- Clamps the outer ring of a motor's front bearing into its seat, so that the shaft can't move endwise.
- Datum: the bearing's rear face; plus is away from the bearing.
- Bearing 30 x 72 x 19. Its outer ring stands 0.2 mm proud of the seat, or 0.08 with the narrowest ring.
- Its inner ring, about 43 across, turns, as does a 39 mm shaft collar that passes through the plate.
- Three M4 threads in the bearing's housing, on an 84 mm circle, 120° apart.
- Thrust up to 300 N away from the seat.
- Parts of the wound stator begin at +7; screw heads must stay clear of them.
- Inside a sealed motor, near 100 °C. 5,000 a year.

Thrust is only 100 N a screw, so what counts is a flat plate that presses on the outer ring and on nothing that turns.

The bore is 64, which covers the outer 4 mm of the ring and stays 10 clear of the inner ring all round. The body is 84 across. Three lugs of 16 diameter surround the 4.5 mm screw holes, blended in with 6 mm radii.

At 3 thick it still bends under tightened screws until the lugs touch the housing, which then takes part of their pull. With the narrowest ring that happens at about 200 N a screw, so the ring is held with at least 600 N, twice the thrust. Low button heads, 2.2 high, end at +5.2 and leave 1.8 to the stator's parts.

All edges lie in one plane, so a compound die cuts the part from DC01 in one stroke and keeps it flat. Tumbling takes off the burrs, which could otherwise come loose beside the bearing. Zinc plating prevents rust.

The part in build123d (millimetres):

```python
"""Keeper plate."""

from math import cos, radians, sin
from build123d import *

KEEPER_T, KEEPER_BORE, KEEPER_D, KEEPER_PCD, KEEPER_LUG = 3, 64, 84, 84, 16
KEEPER_ANGLES = (90, 210, 330)
CLEARANCE = {3: 3.4, 4: 4.5, 5: 5.5}


def polar(r, angle):
    return r * cos(radians(angle)), r * sin(radians(angle))


KEEPER_HOLES = [polar(KEEPER_PCD / 2, a) for a in KEEPER_ANGLES]


def innermost(sketch):
    return sketch.vertices().group_by(lambda v: round(Vector(v).length))[0]


with BuildPart() as p:
    with BuildSketch() as s:
        Circle(KEEPER_D / 2)
        with Locations(*KEEPER_HOLES):
            Circle(KEEPER_LUG / 2)
        fillet([v for v in innermost(s) if abs(v.Y) > 1], 6)
        Circle(KEEPER_BORE / 2, mode=Mode.SUBTRACT)
        with Locations(*KEEPER_HOLES):
            Circle(CLEARANCE[4] / 2, mode=Mode.SUBTRACT)
    extrude(amount=KEEPER_T)

result = p.part
```
